This part joins a generator's rotor to an engine's crank. Lengths in mm run outward from the large end of the crank's taper.

- Crank: taper 1 in 5, 12 across at 0 and 14 long, then an 8 mm shaft to 47.5, threaded over its last 16. A 3 mm key stands 6.5 from the axis.
- Rotor: a ring of 40 bore, from 4 to 26. Its gap to the stator, which lies from 6 to 24, is 0.6, and its magnets pull hard while it is pushed in.
- Flywheel: lies on a face at 33, and centres by a recess 44.04 across and 1 deep. A nut clamps it and this part with about 8 kN.
- Three M3 screws on a 28 circle come through the flywheel and reach 5 deep.
- Torque: 4 N m when starting, with firing pulses above that; up to 10,000 rpm.
- Keep it light. Quantity: 50 a year.

The taper should carry the torque, since firing pulses would hammer a key loose. With 8 kN and a friction of 0.12 it holds about 23 N m, against 4 N m at the start. The key only sets the angle, with 0.2 mm of room above it.

Pressure on the taper is near 80 MPa, so I take 7075-T6. In steel the hub would weigh some 190 g more. Taper, rotor seat and collar are turned in one chucking and so run true to each other; the keyway is broached afterwards.

The rotor is bonded on a 39.97 mm seat against a shoulder at 26. The collar beyond it is 44 mm across and centres the flywheel. Past the taper the bore is 8.4 mm. Kept square on the 8 mm shaft, it would let the rotor stray only 0.2 mm as it enters the stator. But just 9.5 mm of the bore is on the shaft by then, and the magnets pull 14 mm ahead of it: the hub can tilt until the rotor's front edge strays 0.8 mm, more than the 0.6 mm gap, and strikes the stator. So line the stator with 0.4 mm plastic film before the rotor goes in, and draw the film out once the hub sits on its taper. The M3 threads are 7 mm deep.

CAD program (CadQuery, mm):

```python
"""Generator hub. The nut draws it onto the crank's taper, which carries the firing pulses; the key only clocks it."""

import cadquery as cq

CRANK_D = 12
STACK_L = 18
STACK_Y = 65
ROTOR_BORE = 40
HUB_Y = 59
HUB_L = 33
HUB_COLLAR = 44
FAN_SCREW_R = 14
TAPER = 1 / 5
HUB_BORE = 8.4
KEY_B = 3

HUB_SEAT = ROTOR_BORE - 0.03
HUB_STEP, HUB_TAPER_L = STACK_Y + STACK_L + 2 - HUB_Y, (CRANK_D - HUB_BORE) / TAPER
HUB_PROFILE = [(12, 0), (12, 3), (HUB_SEAT / 2 - 0.5, 3), (HUB_SEAT / 2, 3.5), (HUB_SEAT / 2, HUB_STEP), (HUB_COLLAR / 2, HUB_STEP), (HUB_COLLAR / 2, HUB_L)]
KEYWAY_W, KEY_TOP, FAN_THREAD = KEY_B + 0.04, 6.7, 7  # keyway D10, DIN 6885

hub = (
    cq.Workplane("XZ")
    .polyline([(CRANK_D / 2, 0), *HUB_PROFILE, (HUB_BORE / 2, HUB_L), (HUB_BORE / 2, HUB_TAPER_L)])
    .close()
    .revolve(360, (0, 0), (0, 1))
)
keyway = cq.Workplane("XY").box(KEY_TOP, KEYWAY_W, HUB_L, centered=(False, True, False))
hub = hub.cut(keyway)

for d, depth in [(3, FAN_THREAD), (2.5, FAN_THREAD + 2)]:
    hub = (
        hub.faces(">Z")
        .workplane(origin=(0, 0, HUB_L))
        .polarArray(FAN_SCREW_R, 60, 360, 3)
        .hole(d, depth)
    )

result = hub
```
